- Rear and side walls of a robot cabinet's last section; all outside connections pass through the rear.
- Datum: centre of the rear face, deck level, seen from behind; x to the right.
- Below: a flat sill, top at z 3. Above: a roof plate, underside at z 1,018. Both are welded on.
- Outside: 380 mm wide, rear corners chamfered by 28 mm. The sides run 199.5 mm forward of the rear face.
- M20 fittings: x ±115 at z 290 and 350; x −115 at z 50; x 85 at z 385.
- M16 sockets: x ±115 at z 125, 175 and 225.
- An air filter of about 0.9 kg hangs on two M4 screws at x −20, z 477 and 499.
- An earth wire lands on an M4 boss, Ø12 and 10 mm high, welded to the inside of the rear wall at x 0, z 640. The boss stays bare.
- Dry hall with carton dust; 300 a year.

I fold the walls from a single sheet, because every welded upright seam would have to be ground flush before painting. Four bends of 45° make the two chamfers, and they also stiffen a wall about a metre high. DC01 at 2 mm bends cleanly to an inner radius of 2 mm.

The sheet is 1,015 mm high and simply fills the space between sill and roof. It has no flanges of its own at top or bottom, so all four bends are parallel and run on a plain press brake.

The laser cuts every opening in the flat: six of Ø20.3 for the M20 fittings and six of Ø16.3 for the sockets, each 0.3 mm over its thread. The air filter's screws need more thread than 2 mm of sheet gives. Two Ø5.4 holes therefore take M4 clinch nuts, pressed in from the cabinet's inside, so that the screws pull them against the sheet.

White powder coat follows welding. The earth boss is masked for it, because paint under the lug could cut the shell off from protective earth. The clinch nuts' threads are plugged.

CAD program (build123d, mm):

```python
"""Rear shell.

The origin is the centre of the cabinet's front face, at deck level. y runs to the rear, so the rear face lies at y 1120; z is up.
Seen from behind, this x runs to the left, against the brief's; REAR turns the brief's places into these.
"""

from dataclasses import dataclass
from math import acos, radians, sin, sqrt, tan
from build123d import *

class Sizes:
    """A set of named sizes."""

    def __init__(self, **sizes):
        self.__dict__.update(sizes)


CLINCH = Sizes(m=4, hole=5.4, shank=0.9, d=7.9, high=2)  # self-clinching nut
CAB_W, CAB_L, CAB_H, CORNER = 380, 1120, 1020, 28
SEAM_Y, SEAM = (708, 920), 1
SHEET, BEND_R = 2, 2
SILL_T = 3
REAR_X, REAR_GLAND_Z, REAR_SOCKET_Z, MAINS_Z = 115, (290, 350), (125, 175, 225), 50
AIR_UNIT = (-20, 437)
AIR_BULKHEAD = (85, 385)
AIR_SCREW_Y = (40, 62)
DOWN = (Align.CENTER, Align.CENTER, Align.MAX)
HERE = Location()


def frame(origin, x, z):
    return Location(Plane(origin, x_dir=x, z_dir=z))


def axis_of(at):
    return Plane(at).z_dir


def on(at, places):
    return [at * place for place in places]


def corners(points):
    """A closed outline as (point, middle of the arc that leads to it, or None). A third number at a point rounds it, or, if negative, chamfers it."""
    run = []
    for k, point in enumerate(points):
        here, size = Vector(point[:2]), point[2] if len(point) > 2 else 0
        if not size:
            run.append((here, None))
            continue
        back, ahead = ((Vector(other[:2]) - here).normalized() for other in (points[k - 1], points[(k + 1) % len(points)]))
        half = acos(back.dot(ahead)) / 2
        leg = size / tan(half) if size > 0 else -size
        middle = here + (back + ahead).normalized() * (size / sin(half) - size) if size > 0 else None
        run += [(here + back * leg, None), (here + ahead * leg, middle)]
    return run


def outline(points):
    run = corners(points)
    with BuildSketch() as sketch:
        with BuildLine():
            for (start, _), (end, middle) in zip(run[-1:] + run, run):
                if middle is not None:
                    ThreePointArc(start, middle, end)
                elif (end - start).length > 1e-6:
                    Line(start, end)
        make_face()
    return sketch.sketch


def rectangle(width, height, r=0, x=0, y=0):
    return [(x + i * width / 2, y + j * height / 2, r) for i, j in ((-1, -1), (1, -1), (1, 1), (-1, 1))]


def slab(points, height, at=HERE, mode=Mode.ADD):
    """Extrudes an outline along the z axis of at."""
    extrude(at * outline(points), abs(height), dir=axis_of(at) * (1 if height > 0 else -1), mode=mode)


def panel(points, at):
    """A flat of sheet, behind the face at."""
    slab(points, -SHEET, at)


def fold(at, low, high, angle):
    """Bends the sheet along y of at, away from its face if the angle is positive. Gives the face of the next flat."""
    centre = at * Pos(0, 0, -SHEET - BEND_R if angle > 0 else BEND_R)
    section = at * Rot(0, 90, 0) * outline([(0, low), (SHEET, low), (SHEET, high), (0, high)])
    revolve(section, Axis(centre.position, Plane(at).y_dir * (1 if angle > 0 else -1)), abs(angle))
    return centre * Rot(0, angle, 0) * centre.inverse() * at


def setback(angle):
    return (BEND_R + SHEET) * tan(radians(angle / 2))


@dataclass
class Holes:
    """Like holes, each going down from its place."""
    places: list
    d: float
    depth: float
    through: bool = True
    pitch: float = 0  # tapped
    reamed: bool = False
    counterbore: tuple = ()
    countersink: float = 0

    @property
    def drilled_depth(self):
        return self.depth + (0 if self.through else 4 * self.pitch)


def drill(groups):
    for holes in groups:
        with Locations(*holes.places):
            Cylinder(holes.d / 2, holes.depth, align=DOWN, mode=Mode.SUBTRACT)
            if holes.pitch and not holes.through:
                Cylinder((holes.d - holes.pitch) / 2, holes.drilled_depth, align=DOWN, mode=Mode.SUBTRACT)
            if holes.counterbore:
                Cylinder(holes.counterbore[0] / 2, holes.counterbore[1], align=DOWN, mode=Mode.SUBTRACT)
            if holes.countersink:
                with Locations((0, 0, 1)):
                    Cone(holes.d / 2, holes.countersink / 2 + 1, (holes.countersink - holes.d) / 2 + 1, align=DOWN, mode=Mode.SUBTRACT)


FLAT = CAB_W / 2 - CORNER
ROOF_UNDER = CAB_H - SHEET
CHAMFER_W = CORNER * sqrt(2) - 2 * setback(45)
REAR = frame((0, CAB_L, 0), (-1, 0, 0), (0, 1, 0))
REAR_START = SEAM_Y[1] + SEAM / 2
GLAND_AT = [REAR * Pos(side * REAR_X, z) for side in (-1, 1) for z in REAR_GLAND_Z] + [REAR * Pos(-REAR_X, MAINS_Z)]
SOCKET_AT = [REAR * Pos(side * REAR_X, z) for side in (-1, 1) for z in REAR_SOCKET_Z]
AIR_UNIT_AT, BULKHEAD_AT = REAR * Pos(*AIR_UNIT), REAR * Pos(*AIR_BULKHEAD)


def pierced(places, d):
    return Holes(places, d, SHEET)


def turned_about(at, side):
    """The face's own place; for side -1 it is turned half round, so that x points to the other side and y down."""
    return at * Rot(0, 0, 0 if side > 0 else 180)


def air_unit_screws(z):
    return [Pos(0, y, z) for y in AIR_SCREW_Y]


def rear_shell_nuts():
    return on(AIR_UNIT_AT, air_unit_screws(0))


edge, long, high = FLAT - setback(45), CAB_L - CORNER - setback(45) - REAR_START, ROOF_UNDER - SILL_T
with BuildPart() as shell:
    middle = REAR * Pos(0, SILL_T + high / 2)
    panel(rectangle(2 * edge, high), middle)
    for side in (-1, 1):
        at = fold(turned_about(middle, side) * Pos(edge, 0), -high / 2, high / 2, 45)
        panel(rectangle(CHAMFER_W, high, x=CHAMFER_W / 2), at)
        at = fold(at * Pos(CHAMFER_W, 0), -high / 2, high / 2, 45)
        panel(rectangle(long, high, x=long / 2), at)
    drill([pierced(GLAND_AT + [BULKHEAD_AT], 20.3), pierced(SOCKET_AT, 16.3), pierced(rear_shell_nuts(), CLINCH.hole)])

result = shell.part
```
